Motors travel with an oiled, ground shaft end that must not be knocked or lose its key. Design the protector that the customer pulls off by hand. Datum: the motor's mounting face, z = 0, with the shaft pointing to -z.

- Shaft: 16 mm diameter from z = -40 to 0, then a 20 mm shoulder that runs on into the motor.
- Key: 5 mm wide, z = -35 to -10, its top 10 mm from the shaft's axis.
- Recess round the shoulder: 47 mm diameter, open to the front. A circlip lies in its bore from z = 6.75 and another on the shaft from z = 7.3, 27 mm across its lugs, and nothing may press on either.
- It must stay on through transport without tools, clips or adhesive, and be easy to see.
- It may turn with the shaft.
- 20,000 a year.

Holding on without clips calls for a stretchy sleeve. It is moulded in yellow thermoplastic elastomer, soft enough to stretch off its mould core and over the shaft.

Only about 20 mm at the outer end grips. The bore there is 15.3 to 15.6 mm, so it stretches by 3 to 5% on the 16 mm shaft. Behind that it widens clear of the shaft, which keeps the pull needed to remove it low.

The key has a channel of its own along the side, at least 5.4 mm wide inside along the key and at least 1.3 mm above the key's top. The walls are about 1.3 to 2.3 mm thick, and the closed end stands 1 mm off the shaft's face.

At its root the cap flares over the 20 mm shoulder to a skirt of 30 mm diameter. The skirt covers the shoulder and ends at z = 5.5, which is 1.25 mm short of the bore's circlip and 1.8 mm short of the shaft's.

A knock on the closed end can drive the cap on until it meets the shaft's face, which is why the end stands so close to it. With 2.2 mm of room there, the skirt would press on the lugs of the shaft's circlip, 0.4 mm too far. With 1 mm, the shaft's face stops the cap while the skirt is still 0.8 mm short of that circlip and 0.25 mm short of the bore's.

The model, in build123d:

```python
"""Shaft cap."""

import math
from build123d import *

CAP_WALL, CAP_ROOT_D, CAP_TIP_D, CAP_SKIRT_D = 1.3, 21.2, 18.6, 30
CAP_GRIP, CAP_GRIP_END_Z = (15.3, 15.6), -20  # its bore is stretched over 20 mm of the shaft
CAP_FLARE_Z, CAP_FLARE_D = -5, 22.8  # it widens over the shaft's shoulder
CAP_END_Z, CAP_RIM_Z = -42.3, 5.5  # knocked on, it stops on the shaft's face after 1 mm, before its rim meets a circlip
CAP_RIB_W, CAP_RIB_ROOT, CAP_RIB_TIP = 8, 13.9, 12.6


def outline(corners, plane=Plane.XY):
    """A sketch through corners (x, y) or (x, y, radius)."""
    points, ends = [Vector(*c[:2]) for c in corners], []
    for k, corner in enumerate(corners):
        here, radius = points[k], corner[2] if len(corner) == 3 else 0
        back, on = (points[k - 1] - here).normalized(), (points[(k + 1) % len(points)] - here).normalized()
        half = math.radians(back.get_angle(on)) / 2
        reach = radius / math.tan(half)
        crown = here + (back + on).normalized() * (radius / math.sin(half) - radius) if radius else None
        ends.append((here + back * reach, crown, here + on * reach))
    with BuildSketch(plane) as sketch:
        with BuildLine():
            for k, (start, crown, end) in enumerate(ends):
                Line(ends[k - 1][2], start)
                if crown is not None:
                    ThreePointArc(start, crown, end)
        make_face()
    return sketch.sketch


def section(*corners):
    """Half a section (radius, z), to be revolved about z."""
    return outline(corners, Plane.XZ)


def cap_form(wall):
    """The cap's outside, or with wall its inside."""
    root, flare, end = CAP_ROOT_D / 2 - wall, CAP_FLARE_D / 2 - wall, CAP_END_Z + wall
    tube = [(CAP_GRIP[0] / 2, end, 3 - wall), (CAP_GRIP[1] / 2, CAP_GRIP_END_Z)] if wall else [(CAP_TIP_D / 2, end, 3.5)]
    skirt = [(CAP_SKIRT_D / 2 - 2, CAP_RIM_Z)] if wall else [(CAP_SKIRT_D / 2 - 0.02, CAP_RIM_Z - CAP_WALL), (CAP_SKIRT_D / 2, CAP_RIM_Z)]
    rib = [(CAP_RIB_TIP - 3, -0.3, end + 1), (CAP_RIB_TIP, 0, end + 3.5), (CAP_RIB_ROOT, 0.7, CAP_RIM_Z)]  # channel for the key: top, spread, z
    with BuildPart() as form:
        revolve(section((0, end), *tube, (root, CAP_FLARE_Z, 20), (flare, 0), (flare + 0.6, CAP_RIM_Z - 2.3 + wall, 1.5 + wall), *skirt, (0, CAP_RIM_Z)), Axis.Z)
        sides = [(top - wall, CAP_RIB_W / 2 + spread - wall, z) for top, spread, z in rib]
        loft([outline([(0, -half), (top, -half, 3.3 - wall), (top, half, 3.3 - wall), (0, half)], Plane.XY.offset(z)) for top, half, z in sides], ruled=True)
    return form.part


with BuildPart() as cap:
    add(cap_form(0))
    add(cap_form(CAP_WALL), mode=Mode.SUBTRACT)

result = cap.part
```
